- This pin locks a telescoping handle: it drops through a hole in the fixed arm, and a thumb-operated push rod lifts it out.
- Datum: the push rod's axis, which is also the arm's.
- Arm: 28.2 mm bore, 32 mm outside, with 9 mm holes in its lower wall. Nothing may stand out below the arm.
- Housing: 27.8 mm slider in the arm, with an upright 12 mm bore that is open below and ends 11 mm above the datum. A 7 mm spring in its top pushes the pin down.
- Push rod: crosses the pin. Its hardened cone grows from 2.4 to 8 mm over 10 mm of length, and has to do the lifting.
- If only one pin has dropped in, it takes the full 200 N along the arm.
- Greased yearly; wet and gritty. 600 a year.

- The cone rubs in the pin at every adjustment, in damp grit. So the pin is turned from 420 stainless and hardened through.
- The rod passes through an 8.2 mm eye, centred 2.9 mm below the axis. At rest the eye's top lies on the rod's 2.4 mm tip. The full 8 mm then lifts it by (8 - 2.4) / 2 = 2.8 mm.
- The nose ends 15.8 mm below the axis, 0.2 mm above the arm's lowest line. Its end is flat and the arm is round, so at the sides its rim, 3.5 mm out, stands 0.2 mm proud of the curve. Lifted, it ends at 13.0 mm, and the rim clears the arm's bore by 14.1 - sqrt(13.0² + 3.5²) = 0.6 mm. Play can take 0.3 mm of that: the slider's 0.2 mm in the arm and the rod's 0.1 mm in the slider.
- At rest the same play lets the nose down to 15.8 + 0.3 = 16.1 mm, 0.1 mm below the arm, where nothing may stand out. So the nose must be made 0.5 mm shorter. At worst it then ends at 15.6 mm, and its rim lies sqrt(15.6² + 3.5²) = 15.99 mm from the axis, just within the arm's 16 mm.
- The body is 11.9 mm, which leaves 1.85 mm beside the eye. The nose is only 8 mm, so the holes in the arm stay small, and it has 1 mm of play to drop in.
- Above its 0.5 mm chamfer, 1.2 mm of nose bears on the wall: 200 N / (8 x 1.2) = 21 MPa. On the shorter nose it is 0.7 mm and 36 MPa, still far below the 200 MPa or so at which the stainless arm yields.

CAD program (build123d, mm):

```python
"""Catch. Origin: on the push rod's axis. The rod's cone enters the cross hole and lifts it."""

from build123d import *

EDGE = 0.5  # chamfer of turned pieces
ARM_D = 32
CATCH_D = 12
CATCH_NOSE = 8
CATCH_LIFT = 2.8
CATCH_TOP = 4
CATCH_SHOULDER = -11
PUSH_D = 8
PUSH_BORE = 8.2
Y = Vector(0, 1, 0)
UP = (Align.CENTER, Align.CENTER, Align.MIN)
CATCH_EYE = -CATCH_LIFT - (PUSH_BORE - PUSH_D) / 2


def on(at, way, x=None):
    """A place whose z axis points along way."""
    return Plane(Vector(at), x_dir=x, z_dir=way).location


def drill(at, way, d, deep, point=False):
    """A hole in the piece being built; a blind one ends in the drill's point."""
    with Locations(on(at, way)):
        Cylinder(d / 2, deep, align=UP, mode=Mode.SUBTRACT)
        if point:
            with Locations((0, 0, deep)):
                Cone(d / 2, 0, 0.3 * d, align=UP, mode=Mode.SUBTRACT)


def half_section(*points):
    """The (radius, z) outline of a turned piece."""
    with BuildSketch(Plane.XZ) as outline:
        Polygon(*points, align=None)
    return outline.sketch


def end_rims(builder):
    """The round edges at both ends of a turned piece."""
    rims = builder.edges().filter_by(GeomType.CIRCLE).group_by(Axis.Z)
    return rims[0] + rims[-1]


r, nose, tip = CATCH_D / 2 - 0.05, CATCH_NOSE / 2, 0.2 - ARM_D / 2
with BuildPart() as catch:
    revolve(half_section((0, tip), (nose, tip), (nose, CATCH_SHOULDER), (r, CATCH_SHOULDER), (r, CATCH_TOP), (0, CATCH_TOP)), Axis.Z)
    root = catch.edges().filter_by(GeomType.CIRCLE).group_by(Axis.Z)[1].sort_by(SortBy.RADIUS)[0]
    chamfer([*end_rims(catch), root], EDGE)
    drill((0, -CATCH_D, CATCH_EYE), Y, PUSH_BORE, 2 * CATCH_D)

result = catch.part
```
